An air shower's door closes against a seal on each side of the doorway. This upright carries that seal; with two doors, 1,200 are needed a year.

- It stands against a flat steel door post, between a threshold and a head piece 1960 mm apart. Heights are from the threshold.
- The post has M4 threads at 505, 980 and 1455, on a line 20 behind the face that carries the seal.
- The shut door overlaps the upright by 15, and its edge stands 5 from the post. A self-adhesive lip seal 12 wide is stuck on the face toward the door.
- The doorway must stay at least 750 wide between two of these, and the posts are 800 apart.
- The door itself stops elsewhere. Shoes and boxes knock the upright with about 50 N.
- Alcohol wiping; no ledges for dust.

The overlap of 15 and the door's gap of 5 make the upright 20 wide. That leaves 760 of doorway and a face that takes the 12 mm seal. I use stock rectangular tube in stainless 304, 40 x 20 with a 1.2 wall, sawn to 1959. It is smooth all round, needs no bending and costs one cut.

The threads lie 20 behind the seal's face, which is the tube's middle. The screws reach them through the tube's broad sides. There are three holes of 5 toward the doorway, and opposite them holes of 8.2. A spacer sleeve goes in from the post's side and bears on the inside of the front wall, so tightening cannot crush the tube.

Below the lowest screw about 504 hangs free. The tube can turn about that screw, and the next one, 475 higher, holds it back. A knock of 50 N along the passage so moves its end by at most 50 x 504² x (504 + 475) / (3 x 193,000 x 28,500) = 0.8 mm, and it springs back.

CAD program (build123d, mm):

```python
"""Jamb stop. The origin is its middle, 980 above the threshold, and the post is toward +x.

STOP_SCREW_ZS and SOFFIT count from the floor, 40 below the threshold.
"""

from build123d import *

WIDE = {4: 5, 5: 6.5, 6: 7.5, 8: 11, 12: 16}  # clearance holes that meet a welded frame
HEIGHT = 2100
BASE_H = 40
ROOF_H = 80
CEILING = HEIGHT - ROOF_H
SEAM = 1
TUBE_WALL = 1.2
TUBE_R = 1.5
STOP_W, STOP_T, STOP_SCREW_ZS = 40, 20, (545, 1020, 1495)
SOFFIT = CEILING - STOP_T
STOP_SCREWS = [(0, z - (SOFFIT + BASE_H) / 2) for z in STOP_SCREW_ZS]
STOP_SLEEVE_D = 8


def holes(plane, spots, d, reach=5):
    """Round holes at the spots of a plane, as deep as the reach to each side of it."""
    with Locations(*[plane * Pos(*spot) for spot in spots]):
        Cylinder(d / 2, 2 * reach, mode=Mode.SUBTRACT)


def slab(plane, width, height, t, r=0, at=(0, 0), mode=Mode.ADD):
    """A rectangle with round corners, raised from a plane or cut into it."""
    with BuildSketch(plane) as outline:
        with Locations(at):
            RectangleRounded(width, height, r) if r else Rectangle(width, height)
    extrude(outline.sketch, t, dir=plane.z_dir, mode=mode)


def box_tube(plane, width, height, length, wall=TUBE_WALL):
    """A length of rectangular tube, half of it to each side of the plane."""
    slab(plane.offset(-length / 2), width, height, length, TUBE_R)
    slab(plane.offset(-length / 2), width - 2 * wall, height - 2 * wall, length, TUBE_R - wall, mode=Mode.SUBTRACT)


with BuildPart() as stop:
    box_tube(Plane.XY, STOP_T, STOP_W, SOFFIT - BASE_H - SEAM)
    holes(Plane.YZ.offset(-STOP_T / 2), STOP_SCREWS, WIDE[4])
    holes(Plane.YZ.offset(STOP_T / 2), STOP_SCREWS, STOP_SLEEVE_D + 0.2)

result = stop.part
```
